Background: a flat wound element stands in an insulating sleeve while cement is poured round it. Along each narrow edge, one of these keeps the turns off the sleeve and the element near the middle.

Requirements, lengths from the sleeve's middle:
- The sleeve is 202 mm long and 9.4 mm wide inside. It is pressed slightly narrower while it slides into its housing.
- The element's shoulders stop 1.4 mm short of the sleeve's edge wall; this piece lies between.
- Two tenons stand up from the shoulders, centred at +79.5 and -84.5 mm. Each is 2.4 mm across, 1 mm high, and 5.6 mm long at its root, radii included.
- The element may stray at most 0.5 mm sideways.
- 780 V, with wire peaks of about 650 °C nearby.
- Make 40,000 a year, two for each resistor.

The element must be held sideways, and its tenons can do that in a plain slotted strip. The strip is 202 x 8.6 x 1 mm.

Its slots are 2.6 x 5.8 mm, centred at +79.5 and -84.5 mm. They clear the tenons by 0.1 mm a side, root radii included, so the strip sits flat on the shoulders. The strip itself has 0.4 mm a side in the sleeve, which lets the sleeve close a little for entry. Together that is the allowed 0.5 mm of stray.

At 1 mm the strip is as thick as the tenons are high, so they end flush, and 0.4 mm stays free above. Phlogopite mica sheet, good for 700 °C, insulates at these temperatures; the commoner muscovite, good for about 500 °C, must not take its place. Outline and slots are cut in one stroke of a die.

CAD program (build123d, mm):

```python
"""Edge liner. Its slots take the element's tenons, and so keep the element near the middle of the sleeve."""

from build123d import *

LENGTH = 216
THICK = 15
WALL = 1.8
GROOVE_DEPTH = 1
CAVITY_W = THICK - 2 * WALL - GROOVE_DEPTH
RECESS = 0.5
PLATE_T, SEAL_T = 1.5, 3.2
SEAL_ROOM = 0.8  # air under each end plate, into which the hot silicone swells
SEAT_DEPTH = RECESS + PLATE_T
PLATE_Y = LENGTH / 2 - SEAT_DEPTH
SEAL_Y = PLATE_Y - SEAL_ROOM - SEAL_T
MICA_THIN = 0.5
MICA_THICK = 1
EDGE_PLAY = 0.4  # on each side of the strip, inside the sleeve
BOX_L, BOX_W = 2 * (SEAL_Y - MICA_THICK), CAVITY_W - 2 * MICA_THIN
CARD_L = 174
CARD_R = 0.3
CARD_Y = -2.5
SHOULDER_L, TENON_L, TENON_PLAY = 10, 5, 0.2
STRIP_T = 0.4
CARRIER_T = 2 * MICA_THICK + STRIP_T

with BuildPart() as liner:
    with BuildSketch():
        Rectangle(BOX_W - 2 * EDGE_PLAY, BOX_L)
        with Locations((0, CARD_Y)), GridLocations(0, CARD_L - SHOULDER_L, 1, 2):
            Rectangle(CARRIER_T + TENON_PLAY, TENON_L + 2 * CARD_R + TENON_PLAY, mode=Mode.SUBTRACT)
    extrude(amount=MICA_THICK)

result = liner.part
```
